Two of these hold the front bumper's steel beam under a driverless tug, 600 a year. The beam is a 4 mm angle. Measure y rearward from the inner face of its upright and z up from the top of its foot: the foot ends at y = 46, the upright at z = 32, and the inside bend radius is 4 mm. The body plate that carries everything has its underside at z = 96 and starts at y = 105.

The pair stands 48 mm apart, middle to middle. Beside each one a castor wheel sweeps a circle of 90 mm radius, centred at y = 172 and 101 mm outboard of the arm's middle. The tug can push with 510 N at z = 11. If it hits with the bumper's end, 217 mm off centre, one arm takes far more than its half.

A hit at the bumper's end turns the beam about the pair: 510 x 217 / 48 + 255 = 2.6 kN along one arm. The force acts well below the body plate, so the arm also bends, and it is a flat plate standing on edge in the direction of the push.

It is laser-cut from 6 mm S235 and welded. At the body plate's front edge it is 65 mm high. The highest stress lies midway to the beam, where it is 47 mm high: 2.6 kN at a lever of 29 mm gives about 33 MPa in bending and 9 MPa in compression. Just behind the beam it narrows to 30 mm, where the force passes close to its middle.

The top edge meets the body plate over 87 mm, which gives a long weld. A 6 mm chamfer at the lower front corner clears the beam's bend. At 6 mm thick, the arm stays about 8 mm from the castor's sweep.

CAD program (OpenSCAD, mm):

```openscad
// Bumper arm, drawn flat: x runs rearward, y up from the floor, z across the tug. The brief's y = 0, z = 0 lies at x = -627, y = 32.

$fn = 96;

WEB = 4;
PLATE = 6;
SKIRT = 28;
NOSE_Y = -645;
// spacers between bumper and beam: outside, bore, length; then the bumper's gap to the tug's plastic nose cover, whose front is at NOSE_Y
BUMPER_SPACER = [10, 5.3, 15];
BUMPER_GAP = 1;
CASTOR_Y = -455;
CASTOR_H = 128;
SHELF_Y = -522;
BEAM = [366, 50, 36];
BEAM_Y = NOSE_Y - BUMPER_GAP + BUMPER_SPACER[2];

front = BEAM_Y + WEB;
low = SKIRT + WEB;
top = SKIRT + BEAM[2];

module arm() {
    linear_extrude(height = PLATE, center = true)
        polygon([
            [front, top],
            [front, low + PLATE],
            [front + PLATE, low],
            [front + BEAM[1] - WEB, low],
            [CASTOR_Y + 20, CASTOR_H - 20],
            [CASTOR_Y + 20, CASTOR_H],
            [SHELF_Y, CASTOR_H],
            [front + BEAM[1], top]
        ]);
}

arm();
```
